- This part sets the forearm length on a therapy machine's arm. It carries the wrist support and, at its tip, the handle.
- Datum: the shoulder axis, x outward, with the part 20 mm short of its longest setting.
- It slides in a 12.2 mm square channel that ends at x = 478.
- A 5 mm spring pin drops 5 mm into its top at x = 319. Settings: 20 mm further out to 80 mm further in, every 20.
- An M5 end-stop screw reaches 2 mm into one side at x = 313.
- Wrist support: hangs below at x = 475 on an M5 screw and two 3 mm pins at ±9, 4 mm long.
- Handle bracket: a 12 mm square bar at x = 722, to either side. Its end has an M5 thread and lies 3 mm from the mid-plane. It must not turn.
- Loads: 150 N along; 100 N across at the handle, which is 82 mm to the side at x = 560 to 660.
- Handled and disinfected. 300 a year.

The channel asks for a 12 mm square, so I saw 452 mm of cold-drawn 304 bar and polish it. It needs no coat that the sliding would wear off.

Six holes, 5.1 mm wide and 5.5 deep, take the spring pin. A side groove 105.2 mm long lets the 5 mm stop screw travel 100 mm and ends the stroke there.

At the tip a slot 12.06 mm wide is milled 2 mm deep into each side. One slot keeps the handle's bar from turning and the other takes the screw's head, so the bar changes sides. The 8 x 12 mm core between them is the weakest place. With the handle at x = 560, 100 N gives 16.2 N m. Up or down, that is about 93 MPa of bending at the screw's hole. The handle's 82 mm to the side adds 8.2 N m of twist, about 46 MPa of shear, which makes some 123 MPa together. Sideways it bends the core the thin way, with 16,200 / 69.3 = 234 MPa. Slots 3 mm deep would suit the bar as it comes, but leave a 6 mm core at 16,200 / 39 = 415 MPa, about where cold-drawn 304 yields. So I ask the designer of the handle's bar to make it 1 mm shorter at its threaded end, which then lies 4 mm from the mid-plane. Up or down, the load also tries to turn the bar, and presses about 16,200 / 48 = 338 MPa on the ends of the slot's 2 mm walls. That may mark their corners, but it holds the bar.

Under the wrist, an M5 thread runs right through, with a 3.2 mm pin hole 9 mm to each side. The pattern is symmetrical, so the support can face either way.

The model, in CadQuery:

```python
"""Rail. x runs outward from the shoulder axis, y up and z to the side."""

import math
import cadquery as cq

FOREARM_IN, FOREARM_OUT, FOREARM_STEP = 80, 20, 20
THUMB = 5
PIN_SLIP = 0.2
RAIL = 12
RAIL_START = 280
RAIL_TIP = 732
INDEX_AT, INDEX_PIN, INDEX_DEPTH, RAIL_STOP_AT, RAIL_GROOVE = 319, 5, 5.5, 313, (5.6, 2.5)
CUFF_AT = 475
POST_PIN, POST_PINS, POST_PIN_OUT = (3, 10), (-9, 9), 4
CROSS_AT = 722
CROSS_SEAT = 4  # half the core between the tip's slots; the handle's bar ends here
CROSS_PLAY = 0.06
CLEAR = {3: 3.4, 4: 4.5, 5: 5.5, 6: 6.6, 8: 9}
JIG_POINT = 118


def drilled(workplane, places, d, depth, point=JIG_POINT):
    """Blind holes that end in the drill's point."""
    down = cq.Vector(0, 0, -1)
    tip = d / 2 / math.tan(math.radians(point / 2))
    drill = cq.Solid.makeCylinder(d / 2, depth, dir=down).fuse(
        cq.Solid.makeCone(d / 2, 0, tip, pnt=down * depth, dir=down)
    )
    return workplane.pushPoints(places).eachpoint(lambda loc: drill.moved(loc), True)


RAIL_HOLES = [INDEX_AT + k for k in range(-FOREARM_OUT, FOREARM_IN + 1, FOREARM_STEP)]

half, (width, depth) = RAIL / 2, RAIL_GROOVE
top = cq.Workplane("ZX", origin=(0, half, 0))
bottom = cq.Workplane("XZ", origin=(0, -half, 0))

rail = cq.Workplane("XY", origin=(RAIL_START, 0, 0)).box(
    RAIL_TIP - RAIL_START, RAIL, RAIL, centered=(False, True, True)
)

# one slot keeps the cross bar from turning, and the other takes its screw's head
cross_slots = (
    cq.Workplane("XZ")
    .pushPoints([(CROSS_AT, side * (CROSS_SEAT + half) / 2) for side in (-1, 1)])
    .rect(RAIL + CROSS_PLAY, half - CROSS_SEAT)
    .extrude(half, both=True)
)
cross_hole = (
    cq.Workplane("XY", origin=(CROSS_AT, 0, 0))
    .circle(CLEAR[5] / 2)
    .extrude(half, both=True)
)
rail = rail.cut(cross_slots).cut(cross_hole)

# the stop screw runs here
groove = (
    cq.Workplane("XY", origin=(RAIL_STOP_AT + (FOREARM_IN - FOREARM_OUT) / 2, 0, -half))
    .slot2D(FOREARM_IN + FOREARM_OUT + 5.2, width)
    .extrude(depth)
)
rail = rail.cut(groove)

rail = rail.cut(drilled(top, [(0, x) for x in RAIL_HOLES], INDEX_PIN + 0.1, INDEX_DEPTH))

thumb_hole = (
    cq.Workplane("XZ", origin=(CUFF_AT, 0, 0))
    .circle(THUMB / 2)
    .extrude(half, both=True)
)
rail = rail.cut(thumb_hole)
rail = rail.cut(
    drilled(bottom, [(CUFF_AT + x, 0) for x in POST_PINS], POST_PIN[0] + PIN_SLIP, POST_PIN_OUT + 1)
)

result = rail
```
